A magnet-held welding carriage drives on four wheels, and this is their tread. Traction is everything: up to 4.2 N·m per wheel, under a load of 200 N, on dry steel plate.

The aluminium hub has a rim 40 mm across and 20 mm wide. Round its middle runs a groove 4 mm wide and 1 mm deep. The axle's centre must sit 25 mm above the plate, and the housing leaves a radius of 27 mm round it.

The plate can be at 100 °C, with hot spatter and grinding dust on it. Rental crews will not look after the wheels, so the tread may not peel or walk off its rim. Quantity: 1,600 a year.

Heat rules out ordinary rubber, so the tread is FKM, which stands well over 100 °C. It is moulded and vulcanised directly on the hub. The driving force at the rim is 4.2 / 0.02 = 210 N over about 2,500 mm² of bond, less than 0.1 MPa.

The rubber fills the rim's groove as a rib 4 mm wide and 1 mm high, so the tread cannot walk sideways even if the bond starts to fail.

The outside diameter is 50 mm at the middle, which sets the axle at 25 mm and leaves 2 mm to the housing. From there the tread falls by 1 degree to each side. This is the draft for a mould that parts at the middle, and it makes a slight crown. The edges are rounded to 1.5 mm. Rubber thickness is 5 mm over the rim.

CAD program (CadQuery, mm):

```python
"""Tyre. Vulcanised on the hub; the tread has draft from its middle."""

import math
import cadquery as cq


def tan(angle):
    return math.tan(math.radians(angle))


WHEEL_D = 50
WHEEL_W = 20
RIM_D = 40
TYRE_EDGE_R = 1.5
TYRE_RIB_W = 4
TYRE_RIB_H = 1
DRAFT = 1

TYRE_RIB = [(RIM_D / 2 - TYRE_RIB_H * inner, (WHEEL_W + s * TYRE_RIB_W) / 2) for inner, s in ((0, -1), (1, -1), (1, 1), (0, 1))]

edge = WHEEL_D / 2 - WHEEL_W / 2 * tan(DRAFT)
section = [(RIM_D / 2, 0), (edge, 0), (WHEEL_D / 2, WHEEL_W / 2), (edge, WHEEL_W), (RIM_D / 2, WHEEL_W), *TYRE_RIB[::-1]]
tyre = (
    cq.Workplane("XZ")
    .polyline(section)
    .close()
    .revolve(360, (0, 0, 0), (0, 1, 0))
    .faces("<Z or >Z")
    .edges(cq.selectors.RadiusNthSelector(-1))
    .fillet(TYRE_EDGE_R)
)

result = tyre
```
